One of four wheels under a small rail carriage, and the one that must not steer: the wheels on the other rail do that, and the gauge can be half a millimetre out either way.

The rail is an angle iron with its 90 degree ridge up. From the carriage's centre line the ridge lies at 75 mm. The fixed axle is 20 mm above it, with a 10 mm journal from a shoulder at 64 to a circlip at 86.1. Use two 6000 ball bearings, 26 x 8. A cover leaves 27 mm of radius free above the axle.

Load is up to 100 N at walking pace when pushed, with spatter and grit on the rail. When the carriage is put down on a floor, the tread should not take the knocks. 300 a year.

A cylinder on a ridge can slide sideways, so a plain tread 40 mm across is all that the gauge error needs. It runs from 69 to 86 mm and leaves the ridge well inside its width.

On the inner side a rim 5 mm wide stands 4 mm higher. It can move about 2.5 mm sideways before it meets the rail's flank, so it doesn't steer in normal running but limits how far the wheel can wander. Off the track, the wheel stands on this rim and not on its tread.

The wheel is 22 mm wide, the journal's length less 0.1 mm of play. The two bearings are pressed in from the ends against shoulders left by a 22 mm bore between them.

C45 steel stands up to the narrow contact on the ridge better than aluminium or plastic would, and spatter doesn't melt it. The wheel is turned and blackened.

The part in CadQuery (millimetres):

```python
"""Plain idler. It turns about the z axis; z = 0 is its inner face, 64 mm from the carriage's centre line, and z runs outward."""

import cadquery as cq

B6000 = (10, 26, 8, 15.1)
LEAD_IN = 0.5
K7 = 0.01
RIM_H = 4
WHEEL_W = 22
RIM_W = 5
IDLER_D = 40

rim = cq.Workplane("XY").circle(IDLER_D / 2 + RIM_H).extrude(RIM_W).edges("%CIRCLE").chamfer(LEAD_IN)
tread = cq.Workplane("XY").circle(IDLER_D / 2).extrude(WHEEL_W).faces(">Z").edges().chamfer(LEAD_IN)

# a bearing seat at each end, with a shoulder between them
wheel = (
    rim.union(tread)
    .faces(">Z").workplane()
    .cboreHole(B6000[1] - 4, B6000[1] - K7, B6000[2])
    .faces("<Z").workplane()
    .circle((B6000[1] - K7) / 2)
    .cutBlind(-B6000[2])
)

# lead-ins at the mouths of the seats
wheel = wheel.faces("<Z or >Z").edges(cq.selectors.RadiusNthSelector(0)).chamfer(LEAD_IN)

result = wheel
```
